To keep a small pump from shaking at 2,700 rpm, a counterweight must give 130 g mm about the motor shaft, opposite the crank's throw. It sits on the eccentric's journal (datum: the journal's axis), 15.01 mm across with a flat 6.5 mm from that axis, on the side away from the shaft, whose own axis lies 1.8 mm off; it has 8 mm of length between the shaft's collar and the ball bearing. The bearing's inner ring is 19.1 mm across and its outer ring must stay free, the connecting rod reaches 1 mm past the bearing toward the weight with a 25 mm hole, and the crankcase leaves a radius of 20.5 mm round the shaft; 5,000 a year.

A flat shape with a keyed bore and two levels suits pressing and sintering: the core rod forms the bore with its flat, and nothing needs cutting. Steel brings enough mass into the small space.

The body is half a disc of 18.5 mm radius about the shaft, 6 mm thick, joined to a 22 mm hub round the journal. At 6.8 g/cm³ the half disc alone gives 2/3 × 18.5³ × 6 × 0.0068 = 172 g mm; hub, boss and bore together bring that to about 130.

A boss 2 mm high and 18.5 mm across touches only the bearing's inner ring, and holds the disc 1 mm clear of the rod. The bore has 0.04 mm of play all round. The flat sets the direction, and retaining compound fills the play, against a pull of about 10 N at speed.

The model, in OpenSCAD:

```openscad
// Counterweight. Balances eccentric, bearing, the rod's eye and a good half of what goes up and down: 130 g mm.

$fn = 96;
eps = 0.01;

THROW = 1.8;
BEARING = [15, 28, 7];  // 6902, sealed, with C3 play for its two tight seats (m5 and N7)
SEAT_D = 15.01;
SEAT_L = 15;
SEAT_FLAT = 6.5;
WEIGHT_R = 18.5;
WEIGHT_T = 6;
WEIGHT_HUB = 22;
WEIGHT_BOSS_D = 18.5;
WEIGHT_PLAY = 0.04;
WEIGHT_BOSS = SEAT_L - BEARING[2] - WEIGHT_T;
WEIGHT_FILLET = 1.5;

module half_disc() {
    translate([0, THROW])
        difference() {
            circle(WEIGHT_R);
            translate([-WEIGHT_R - eps, -WEIGHT_R - eps])
                square([2 * (WEIGHT_R + eps), WEIGHT_R + eps]);
        }
}

module weight_outline() {
    // inner corners, where the hub meets the half disc
    offset(r = -WEIGHT_FILLET) offset(delta = WEIGHT_FILLET)
        // outer corners, at the ends of the half disc
        offset(r = WEIGHT_FILLET) offset(delta = -WEIGHT_FILLET)
            union() {
                half_disc();
                circle(d = WEIGHT_HUB);
            }
}

module weight_bore() {
    r = SEAT_D / 2 + WEIGHT_PLAY;
    flat = SEAT_FLAT + WEIGHT_PLAY;
    intersection() {
        circle(r);
        translate([-r - eps, -flat])
            square([2 * (r + eps), flat + r + eps]);
    }
}

difference() {
    union() {
        translate([0, 0, -WEIGHT_T])
            linear_extrude(WEIGHT_T)
                weight_outline();
        translate([0, 0, -WEIGHT_T / 2])
            cylinder(d = WEIGHT_BOSS_D, h = WEIGHT_T / 2 + WEIGHT_BOSS);
    }
    translate([0, 0, -SEAT_L])
        linear_extrude(2 * SEAT_L)
            weight_bore();
}
```
